At each end of a foil slitter's lower knife shaft a block holds the bearings, and lifts out with the shaft. From its axis, the 30 mm housing has a window open at the top, floor 35 below, corners R5, 85 wide but narrowed to 70 by a 15 mm tongue on each side at mid-thickness; through one of them an M8 set screw presses 12 above the axis. One block takes two 7005 bearings (25 x 47 x 12) under a retainer with a 2 mm lip and four M4 screws on a 57 circle, the other a floating 6005 of that size; the shaft is 31 thick inside, two 14 mm springs stand 24 aside with feet at 29, a 6 mm stop shank enters at 35, knives press with 500 N down and 220 N endways, conductive dust flies, and 80 blocks are needed yearly.

The block has to locate the shaft closely and still come out by hand. It is milled from C45, 84 x 70 x 30, and nickel plated.

A groove 15.05 wide down each side runs on the housing's tongues, with 69.95 between the groove floors. The play of 0.05 lets it slide, and the set screw takes it up. The lower ends of the groove floors are bevelled by 5 to clear the window's corners.

The 47 seat is bored 26 deep from outside: 24 for the bearing pair and 2 for the retainer's lip. A single 6005 has room to float in the same seat, so one piece, turned round, serves both ends. Towards the knives a 3 mm lip with a bore of 32 leaves 0.5 round the shaft, a gap seal against the dust.

On top are two spring pockets, 15 wide and 6 deep, and a reamed 6 mm hole for the stop.

The part in build123d (millimetres):

```python
"""Lower block. The bearings go in from -y; the lip at +y is a gap seal against the dust."""

import math
from build123d import *

def both(size, middle=0):
    return (middle - size, middle + size)


def polar(radius, angle, centre=(0, 0)):
    return (centre[0] + radius * math.cos(math.radians(angle)), centre[1] + radius * math.sin(math.radians(angle)))


def ring(diameter, count=4, start=45, centre=(0, 0)):
    return [polar(diameter / 2, start + 360 * k / count, centre) for k in range(count)]


PITCH = {3: 0.5, 4: 0.7, 5: 0.8, 6: 1, 8: 1.25, 10: 1.5}
CORE = {3: 2.5, 4: 3.3, 5: 4.2, 6: 5, 8: 6.8, 10: 8.5}
BEARING = {6002: (15, 32, 9), 6904: (20, 37, 9), 6805: (25, 37, 7), 6706: (30, 37, 4), 6005: (25, 47, 12), 7005: (25, 47, 12), 6007: (35, 62, 14)}  # ISO 15
RUN = 0.05
HOUSING_T = 30
BLOCK = 70
BLOCK_W = 84
BLOCK_R = 5
TONGUE = 15
BLOCK_RECESS = 40
GAP_SEAL = 32
BLOCK_CORNER, BLOCK_SEAT = 6, 26
STOP_PIN = 6
SPRING_XS = both(24)
SPRING_D = 14
SPRING_SEAT = 6
RETAINER_SCREWS = ring(57)
CUT = Mode.SUBTRACT
UNDER = (Align.CENTER, Align.CENTER, Align.MAX)


def up(x=0, y=0, z=0, spin=0):
    return Pos(x, y, z) * Rot(0, 0, spin)


def front(x=0, y=0, z=0, spin=0):
    return Pos(x, y, z) * Rot(90, 0, 0) * Rot(0, 0, spin)


def back(x=0, y=0, z=0, spin=0):
    return up(x, y, z, 180) * front(spin=spin)


def fronts(points, y):
    return [front(x, y, z) for x, z in points]


def oblong(width, height, radius=0, at=((0, 0),)):
    with BuildSketch() as sketch:
        with Locations(*at):
            if 2 * radius >= min(width, height):
                SlotOverall(max(width, height), min(width, height), rotation=90 * (height > width))
            elif radius:
                RectangleRounded(width, height, radius)
            else:
                Rectangle(width, height)
    return sketch.sketch


def outline(*corners):
    """Corners (u, v) or (u, v, radius), anticlockwise."""
    with BuildSketch() as sketch:
        Polygon(*[corner[:2] for corner in corners], align=None)
        for u, v, radius in (corner for corner in corners if len(corner) == 3):
            fillet(sketch.vertices().sort_by_distance((u, v, 0))[0], radius)
    return sketch.sketch


def pad(sketch, z0, z1, place=Location(), mode=Mode.ADD):
    add(extrude(place * Pos(0, 0, z0) * sketch, z1 - z0, dir=Plane(place).z_dir, mode=Mode.PRIVATE), mode=mode)


def holes(places, diameter, depth):
    with Locations(*places):
        Cylinder(diameter / 2, depth, align=UNDER, mode=CUT)


def blind(places, diameter, depth):
    holes(places, diameter, depth)
    with Locations(*[place * Pos(0, 0, -depth) for place in places]):
        Cone(0, diameter / 2, 0.3 * diameter, align=UNDER, mode=CUT)


def tapped(places, thread, depth):
    blind(places, CORE[thread], depth + 2 * PITCH[thread])
    holes(places, thread, depth)


def lead_in(places, diameter, size=0.5):
    with Locations(*places):
        Cone(diameter / 2, diameter / 2 + size, size, align=UNDER, mode=CUT)


def bearing_block(top, thick, play):
    """A groove on each side runs on the housing's tongue."""
    with BuildPart() as body:
        pad(oblong(BLOCK_W, BLOCK / 2 + top, BLOCK_CORNER, [(0, (top - BLOCK / 2) / 2)]), *both(thick / 2), front())
        side = (BLOCK - play) / 2
        for face in (front(), back()):
            pad(outline((side - BLOCK_R, -BLOCK / 2), (BLOCK_W, -BLOCK / 2), (BLOCK_W, top), (side, top), (side, BLOCK_R - BLOCK / 2)), *both((TONGUE + play) / 2), face, CUT)
    return body.part


with BuildPart() as body:
    add(bearing_block(BLOCK / 2, HOUSING_T, RUN))
    for diameter, depth in ((BEARING[7005][1], BLOCK_SEAT), (BLOCK_RECESS, BLOCK_SEAT + 1), (GAP_SEAL, HOUSING_T)):  # seat for two 7005 or one 6005
        holes([front(y=-HOUSING_T / 2)], diameter, depth)
    lead_in([front(y=-HOUSING_T / 2)], BEARING[7005][1])
    tapped(fronts(RETAINER_SCREWS, -HOUSING_T / 2), 4, 7.5)
    holes([up(x, 0, BLOCK / 2) for x in SPRING_XS], SPRING_D + 1, SPRING_SEAT)
    blind([up(z=BLOCK / 2)], STOP_PIN, STOP_PIN + 1.5)  # reamed

result = body.part
```
